This is the front half of the red cap over a toy robot's right shoulder; the rear half meets it on the arm's middle plane. Only on the spread axis does the rear half reach further: its 7.1 mm boss ends 4.4 mm ahead of that plane, where it closes the rear side of the ring's groove. A socket in its end, 5.15 mm wide and 1 mm deep, takes this half's boss, and a 2.3 x 8 mm tapping screw comes through it from the rear. The upper arm's ball, 20 mm across and 15.2 thick, spreads from 0 to 30° about a fore-and-aft axis in a 7.4 mm bore, and must stay where a child leaves it. On the ball, 10.2 mm from the axis, stands a 3.2 mm round lug that reaches 3 mm to each side of the plane. A shoulder stub turns the whole cap: its 10 mm square enters from the body side, and its 14 mm head lies 10.4 to 11.8 mm inboard of the axis. The torso's face is 14 mm inboard. A 20 N push at the fist, 90 mm away, puts about 200 N on the lug, shared by both halves. Yearly need: 200,000.

The cap is a show piece that also works as a bearing, so it is moulded in red ABS with a 1.6 mm wall.

On the axis stands a screw boss with a 5.2 mm groove for a rubber ring of 1.5 mm cord. The arm's 7.4 mm bore squeezes the ring by about a quarter, and that friction holds the pose. Beyond the groove, six 1 mm fins make up a 7.1 mm journal and a 9.2 mm thrust face; a solid disc there would show as a sink mark outside.

Two posts, 12.3 mm from the axis, stop the lug. One merges with the cap's top wall. The other stands free, so a rib braces it on the end wall. A square recess takes the stub and traps its head. Two moulded pins align the halves. The raised rim outside is decoration.

The model, in CadQuery:

```python
"""Right shoulder cap front."""

import math
import cadquery as cq

WALL = 1.6
RIB, FIN = 1.2, 1
RELIEF = 0.6
LINE_W = 0.8
SKIN_DRAFT, DRAFT, SHUT_OFF = 1.5, 0.6, 3  # degrees: outer skins; bosses, ribs and bores; edges of windows
PLAY = 0.2
FAR = 40  # past any skin
PILOT_D, PILOT_L = 1.9, 10.5  # the pilot hole narrows to 1.7
BOSS_D, SOCKET_DEPTH = 5, 1
WELL_BOSS_D = 7.1
DOWEL_D, DOWEL_BOSS_D, DOWEL_L = 2, 3.8, 2.5
GROOVE_W = 2
SPREAD_GROOVE_D = 5.2
SPREAD_OUT = 14
SPREAD_RANGE = 30
STUB_SQUARE = 10
STUB_HEAD_X = (2.2, 3.6)
CAP_ROWS = ((-13.7, -12.3, 12.3, 13), (-9, -13.3, 13, 15), (0, -13.7, 14.1, 15.5), (7.5, -12.7, 13.6, 14.6), (11.8, -7.5, 11.3, 12.3), (13.3, -3, 6, 10))
CAP_FULL = (0.9, 0.6)
CAP_RIM = ((-7.2, 10.8, 1.6), (-7.2, -5.4, 5.7), (10.1, -5.4, 7.2), (10.1, 16, 0), (6.6, 16, 0), (6.6, -1.4, 4.3), (-3.4, -1.4, 3.8), (-3.4, 10.8, 1.6))  # the raised rim round its panel
CAP_RIM_R, CAP_BAND_X = 1, -9.8
CAP_SLOT = ((-7.7, -20, 0), (20, -20, 0), (20, 5.3, 0), (-7.7, 5.3, 0))
CAP_SCREW, THRUST_D = (0, 0, 4.4), 9.2
SPREAD_LUG, SPREAD_POST_R, CAP_DOWEL = (10.2, 3.2), 12.3, (-10.3, -9.4)
BALL_HALF = 7.6


def around(r, degrees, centre=(0, 0)):
    return centre[0] + r * math.cos(math.radians(degrees)), centre[1] + r * math.sin(math.radians(degrees))


def tan(degrees):
    return math.tan(math.radians(degrees))


def oblong(x0, x1, y0, y1, r=0):
    return (x0, y0, r), (x1, y0, r), (x1, y1, r), (x0, y1, r)


def steered(rows, steps=24):
    """Points of the smooth curve that the rows steer: it starts and ends on them, and rounds each corner between."""
    joints = [rows[0], *([(p + q) / 2 for p, q in zip(a, b)] for a, b in zip(rows[1:-2], rows[2:-1])), rows[-1]]
    spans = zip(joints, rows[1:-1], joints[1:])
    return [[(1 - t) ** 2 * p + 2 * t * (1 - t) * q + t * t * r for p, q, r in zip(*span)] for span in spans for t in (k / steps for k in range(steps))] + [rows[-1]]


def between(points, keys, at):
    """The point that belongs to the key at, on the straight line between its neighbours."""
    at = min(max(at, keys[0]), keys[-1])
    k = min(sum(key <= at for key in keys), len(keys) - 1)
    return [p + (q - p) * (at - keys[k - 1]) / (keys[k] - keys[k - 1]) for p, q in zip(points[k - 1], points[k])]


def evenly(profile, steps=24):
    """Rows at even steps along the profile: a loft through uneven sections bulges."""
    run = [0]
    for a, b in zip(profile, profile[1:]):
        run.append(run[-1] + math.dist(a, b))
    return [between(profile, run, run[-1] * k / steps) for k in range(steps + 1)]


def inset_row(profile, y, inset):
    """The row at height y of the skin that lies by inset inside the profile."""
    heights, touched = [row[0] for row in profile], []
    for across, along in (around(inset, angle) for angle in range(-90, 91, 5)):
        _, x0, *others = between(profile, heights, y + along)
        touched.append([size - across for size in (-x0, *others)])
    x0, *others = ((min if inset >= 0 else max)(sizes) for sizes in zip(*touched))
    return y, -x0, *others


def arch(poles, knot):
    """A smooth curve of two cubic spans that meet at the knot."""
    p0, p1, p2, p3, p4, p5 = (cq.Vector(*p) for p in poles)
    return cq.Edge.makeSpline(
        [p0, p2 + (p3 - p2) * knot, p5],
        tangents=[(p1 - p0) * (3 / knot), (p3 - p2) * 3, (p5 - p4) * (3 / (1 - knot))],
        parameters=[0, knot, 1],
        scale=False,
    )


def skin(rows, inset, full):
    """One half of a link as a solid on the seam, lofted along Y through rows (y, x0, x1, depth to -Z, depth to +Z).
    full: 0.55 gives an elliptic section, 1 a nearly square one."""
    profile = steered(rows)
    low, high = rows[0][0], rows[-1][0]
    k0, k1 = full
    knot, lean, sections = k0 / (k0 + k1), tan(SKIN_DRAFT), []
    for station in evenly(profile):
        way = 1 - 2 * (station[0] - low) / (high - low)  # both ends lean in, for draft
        y, x0, x1, _, depth = inset_row(profile, station[0] + way * inset, inset) if inset else station
        top = (x0 + x1) / 2
        poles = ((x0, 0), (x0 + lean * k0 * depth, k0 * depth), (top + k0 * (x0 - top), depth), (top + k1 * (x1 - top), depth), (x1 - lean * k1 * depth, k1 * depth), (x1, 0))
        sections.append(cq.Wire.assembleEdges([arch([(x, y + way * lean * z, z) for x, z in poles], knot)]))
    sheet = next(face for face in cq.Solid.makeLoft(sections).Faces() if face.geomType() == "BSPLINE")
    outer = (sections[0], sections[-1])
    chords = [cq.Edge.makeLine(end.Edges()[0].startPoint(), end.Edges()[0].endPoint()) for end in outer]
    ends = [cq.Face.makeFromWires(cq.Wire.assembleEdges([*end.Edges(), chord])) for end, chord in zip(outer, chords)]
    rails = [edge for edge in sheet.Edges() if abs(edge.positionAt(0.5).z) < 1e-4]
    seam = cq.Face.makeFromWires(cq.Wire.assembleEdges([*rails, *chords]))
    return cq.Solid.makeSolid(cq.Shell.makeShell([sheet, *ends, seam]))


def contour(corners, z=0, grow=0):
    """A wire at height z through corners (x, y, radius), moved outward by grow."""
    points = [cq.Vector(x, y, z) for x, y, _ in corners]
    hand = math.copysign(1, sum(a.cross(b).z for a, b in zip(points, points[1:] + points[:1])))
    runs = []
    for before, point, after, (_, _, r) in zip(points[-1:] + points, points, points[1:] + points[:1], corners):
        a, b = (point - before).normalized(), (after - point).normalized()
        point = point + cq.Vector(a.y + b.y, -a.x - b.x, 0) * (hand * grow / (1 + a.dot(b)))
        r = r and max(r + grow * math.copysign(1, hand * a.cross(b).z), 0.2)
        half = a.getAngle(b) / 2
        if r:
            runs.append((point - a * (r * math.tan(half)), point + (b - a).normalized() * (r * (1 / math.cos(half) - 1)), point + b * (r * math.tan(half))))
        else:
            runs.append((point,))
    edges = []
    for run, following in zip(runs, runs[1:] + runs[:1]):
        if len(run) > 1:
            edges.append(cq.Edge.makeThreePointArc(*run))
        edges.append(cq.Edge.makeLine(run[-1], following[0]))
    return cq.Wire.assembleEdges(edges)


def drafted(corners, z0, z1, draft=DRAFT):
    """An outline drawn from z0 to z1; it narrows by the draft on the way, or widens if that is negative."""
    return cq.Solid.makeLoft([contour(corners, z0), contour(corners, z1, -abs(z1 - z0) * tan(draft))], True)


def post(at, d, z0, z1, draft=DRAFT):
    """A round boss or hole that is d across at z0 and widens by the draft toward z1."""
    plane, length = cq.Plane(origin=(at[0], at[1], z0), xDir=(0.6, 0.8, 0), normal=(0, 0, z1 - z0)), abs(z1 - z0)
    return cq.Solid.makeCone(d / 2, d / 2 + length * tan(draft), length).moved(plane.location)


def finned(d, z0, z1):
    """Six fins round a boss: a journal or thrust face, d across, with no thick wall behind the skin."""
    fin = post((0, 0), d, z0, z1).intersect(drafted(oblong(-d, d, -FIN / 2, FIN / 2), z0, z1, draft=-DRAFT))
    return [fin.moved(cq.Location(cq.Vector(0, 0, 0), cq.Vector(0, 0, 1), angle)) for angle in (0, 60, 120)]


def stop_angle(lug_r, lug_d, post_r, post_d):
    """Degrees between a round lug and a round post that touch, each at its radius from the axis."""
    return math.degrees(math.acos((lug_r**2 + post_r**2 - ((lug_d + post_d) / 2) ** 2) / (2 * lug_r * post_r)))


def cap_form(inset=0):
    rows = tuple((x, -y1, -y0, depth, depth) for x, y0, y1, depth in CAP_ROWS)
    return skin(rows, inset, CAP_FULL[::-1]).rotate(cq.Vector(0, 0, 0), cq.Vector(0, 0, 1), -90)


def spread_posts():
    """The spread's stops at 0 and at its end; the second is also a dowel's boss."""
    angle = stop_angle(*SPREAD_LUG, SPREAD_POST_R, DOWEL_BOSS_D)
    return around(SPREAD_POST_R, 90 - angle), around(SPREAD_POST_R, 90 + SPREAD_RANGE + angle)


def cap_openings():
    """The slot for the upper arm and the square for the stub."""
    half = STUB_SQUARE / 2 + 0.05
    return [drafted(CAP_SLOT, 0, BALL_HALF + 0.4, draft=SHUT_OFF), drafted(oblong(-SPREAD_OUT - 1, STUB_HEAD_X[1] - SPREAD_OUT, -half - 0.05, half + 0.05), 0, half)]


stop, far_stop = spread_posts()
dowels = (far_stop, CAP_DOWEL)
screw_tip = CAP_SCREW[2] - SOCKET_DEPTH

inside = [post(CAP_SCREW, BOSS_D, screw_tip, FAR)]
inside += [post(at, DOWEL_BOSS_D, 0, FAR) for at in (stop, *dowels)]
inside += finned(THRUST_D, BALL_HALF + PLAY, FAR)
inside.append(drafted(oblong(-FAR, far_stop[0], far_stop[1] - RIB / 2, far_stop[1] + RIB / 2), 0, FAR, draft=-DRAFT))  # braces the far stop on the end wall
inside += [post((0, 0), SPREAD_GROOVE_D, CAP_SCREW[2] + 0.1, FAR), *finned(WELL_BOSS_D, CAP_SCREW[2] + GROOVE_W, BALL_HALF + PLAY)]  # the O-ring's groove, and the journal beyond it

# The hollow: the form inside its wall and the openings in its rim, less the bosses and ribs that stand in it
room = (
    cq.Workplane(obj=cap_form(WALL))
    .union(cq.Workplane().add(cap_openings()))
    .cut(cq.Workplane().add(inside))
)

rim = cq.Workplane(obj=drafted(CAP_RIM, 0, FAR / 2, draft=SKIN_DRAFT)).intersect(cq.Workplane(obj=cap_form(-RELIEF)))
crest = max(rim.faces("%BSPLINE").vals(), key=lambda face: len(face.Edges()))
rim = rim.newObject([edge for edge in crest.Edges() if edge.positionAt(0.5).z > 0.1]).fillet(CAP_RIM_R)

# What lies over a sunk skin inside the outline: taken from the shell, it leaves a panel line
panel_line = drafted(oblong(CAP_BAND_X - LINE_W / 2, CAP_BAND_X + LINE_W / 2, -6, 16), -0.5, FAR, draft=-0.3).cut(cap_form(RELIEF))

dowel_pins = [post(at, DOWEL_D - 0.2, -DOWEL_L, 0, 1) for at in dowels]
pilot_hole = post(CAP_SCREW, PILOT_D, screw_tip, screw_tip + PILOT_L, -DRAFT)

cap = (
    cq.Workplane(obj=cap_form())
    .union(rim)
    .cut(room)
    .cut(cq.Workplane(obj=panel_line))
    .union(cq.Workplane().add(dowel_pins))
    .cut(cq.Workplane(obj=pilot_hole))
)

result = cap.mirror("YZ")
```
